- Keeps a drone's battery from sliding forward off its plate.
- Datum: a 4.5 mm hole in the plate's front tongue, at the plate's top face; y aft, z up. An M4 threaded insert lies under the hole.
- Plate: 2 mm aluminium. The tongue's straight front edge is 11 mm ahead of the hole and about 36 mm wide. The tongue lies on the tank, which runs on past that edge, level with the plate's underside, so nothing may reach down more than 2 mm there.
- Battery: 4.2 kg, 170 mm wide. Its front face must come to rest 6 mm behind the hole.
- The battery is slid in from the front. The headroom lets it be lifted by 20 mm on its way.
- Load: 3 g forward, about 125 N, possibly off-centre.
- Outdoors, with pesticide spray.
- One per aircraft, 3,000 a year.

One screw holds the stop, so an off-centre push could turn it. A lip under its front hooks over the plate's edge with 0.2 mm of play and keeps it square.

The rest is a low block, 40 mm wide at the battery and 6 mm tall. The M4 button head sits in a recess on a 4 mm seat and reaches 6.2 mm, so the battery passes over everything on its way in. The rear face stands 6 mm behind the screw and leans by 2 degrees of draft.

PA6-GF30 suits the load and will not cut the battery's wrapping as a bent metal edge could. The part comes from a simple two-plate mould parted at its sole. Two pockets beside the screw leave walls of about 3 mm round them. With these alone, the block would stay solid ahead of the screw, about 14 x 9 mm and 6 mm thick, and would be likely to sink or hold voids as it cools. So a third pocket lies there: 8 mm wide, from 6.8 to 10.2 mm ahead of the screw's axis, with the same 2.5 mm floor and 3 degrees of draft. The walls round it are 2 to 3 mm thick.

CAD program (CadQuery, mm):

```python
"""Battery stop. Keeps the battery from sliding forward; a lip over the plate's edge keeps it square."""

import math
import cadquery as cq

DRAFT = 1  # moulded walls
CLEAR = {3: 3.4, 4: 4.5, 5: 5.5, 6: 6.6}  # clearance holes
STOP_H = 4
PLATE_Y = (-106, 126)
PLATE_T = 2
STOP_Y = -112


def tan(angle):
    return math.tan(math.radians(angle))


def both_sides(half):
    """A closed outline from its right half."""
    return [*half, *((-x, y) for x, y in reversed(half) if x)]


def oblong(x0, x1, y0, y1):
    return [(x0, y0), (x1, y0), (x1, y1), (x0, y1)]


def inset(points, by):
    """The polygon with every side moved inward, counter-clockwise."""
    corners = [cq.Vector(x, y, 0) for x, y in points]
    if sum(a.cross(b).z for a, b in zip(corners, corners[1:] + corners[:1])) < 0:
        corners.reverse()
    normals = [cq.Vector(0, 0, 1).cross(b - a).normalized() for a, b in zip(corners, corners[1:] + corners[:1])]
    moved = [c + (m + n) * (by / (1 + m.dot(n))) for c, m, n in zip(corners, normals[-1:] + normals, normals)]
    return [(p.x, p.y) for p in moved]


def prism(points, z0, z1, draft=0, radius=0):
    """A polygon at z0, drawn to z1 and narrowing by the draft."""
    sections = []
    for z in (z0, z1):
        outline = inset(points, abs(z - z0) * tan(draft))
        section = cq.Sketch().polygon([*outline, outline[0]])
        if radius:
            section = section.vertices().fillet(radius)
        sections.append(section.moved(cq.Location(cq.Vector(0, 0, z))))
    return cq.Workplane("XY").placeSketch(*sections).loft(ruled=True)


edge = PLATE_Y[0] - 17 - STOP_Y - 0.2

stop = prism(both_sides([(12, edge - 2), (20, -2), (20, 6)]), 0, STOP_H + 2, 2, radius=2)
stop = stop.union(prism(oblong(-10, 10, edge - 2, edge), 0, -PLATE_T + 0.2, DRAFT))

# screw hole and the recess for its head
screw = (
    cq.Workplane("XZ")
    .polyline([
        (0, -1),
        (CLEAR[4] / 2, -1),
        (CLEAR[4] / 2, STOP_H),
        (9 / 2, STOP_H),
        (9 / 2 + (10 - STOP_H) * tan(3), 10),
        (0, 10),
    ])
    .close()
    .revolve(360, (0, 0), (0, 1))
)
stop = stop.cut(screw)

for s in (1, -1):
    pocket = [(s * 7, edge + 1), (s * 10.5, edge + 1), (s * 17, -1.5), (s * 17, 3), (s * 7, 3)]
    stop = stop.cut(prism(pocket, 2.5, 10, -3))
stop = stop.cut(prism(oblong(-4, 4, edge + 1, -6.8), 2.5, 10, -3))  # against sinking ahead of the screw

result = stop
```
